Two of these supports carry the sliding plate of a 3.1 kg servo motor on a robot arm's cast base, so 1600 are needed a year. Each stands on the base's vertical face, its centre 54.5 mm from the base's centre line, where two M5 threads, 10 mm deep in use, lie 23 and 35 mm below the plate's underside; the 12 mm plate rests on top and is clamped by an M6 screw 13 mm out from the face, through a slot that allows 2.5 mm of travel each way for the belt. The belt drives with up to 264 N, 23 mm above the seat, shared by both supports, and the room runs from 47 to 62.3 mm from the centre line and 27 mm out from the face.

A plain block does this job: 15 mm wide, which fills the room between its neighbours, 41 mm long and 24 mm out from the face. It is milled from 6061 bar, since the only precise things about it are a square top and three holes.

The M6 thread enters from the top and is 13 mm deep. With its drill point it ends 17.5 mm down, and the upper M5 screw's counterbore starts at 18.5 mm, so the two don't meet. The M5 heads are sunk 9 mm. That keeps them inside the block and lets 25 mm screws reach 10 mm into the base.

The 24 mm depth supports the plate on both sides of its clamp screw over the whole travel. The four edges that run out from the base are rounded by 1 mm.

CAD program (CadQuery, mm):

```python
"""J1 motor rail, drawn lying on its back: z = 0 seats on the base's face and z runs out from it; y points up, and the motor's plate rests on the top at y = 0."""

import cadquery as cq

PITCH = {3: 0.5, 4: 0.7, 5: 0.8, 6: 1, 8: 1.25, 14: 1, 16: 1, 24: 1.5}
CLEARANCE = {3: 3.4, 4: 4.5, 5: 5.5, 6: 6.6, 8: 9}
HEAD = {3: 5.5, 4: 7, 5: 8.5, 6: 10}
J1_RAIL = (15, 41, 24)
J1_RAIL_SCREWS = (23, 35)
J1_CLAMP = 13


def tapped(size, depth):
    """A blind tapped hole, going down along -y from the origin."""
    r, core = size / 2, (size - PITCH[size]) / 2
    # How deep the drill's full diameter goes.
    deep = depth + 3 * PITCH[size]
    return (
        cq.Workplane("XY")
        .polyline([(0, 1), (r, 1), (r, -depth), (core, -depth), (core, -deep), (0, -deep - 0.6 * core)])
        .close()
        .revolve(360, (0, 0, 0), (0, 1, 0))
    )


J1_RAIL_SUNK = 9

rail = (
    cq.Workplane("XY")
    .center(0, -J1_RAIL[1] / 2)
    .rect(J1_RAIL[0], J1_RAIL[1])
    .extrude(J1_RAIL[2])
    .edges("|Z")
    .fillet(1)
)

# screws
rail = (
    rail.faces(">Z")
    .workplane(origin=(0, 0, J1_RAIL[2]))
    .pushPoints([(0, -below) for below in J1_RAIL_SCREWS])
    .cboreHole(CLEARANCE[5], HEAD[5] + 0.5, J1_RAIL_SUNK)
)

# clamp screw
rail = rail.cut(tapped(6, 13).translate((0, 0, J1_CLAMP)))

result = rail
```
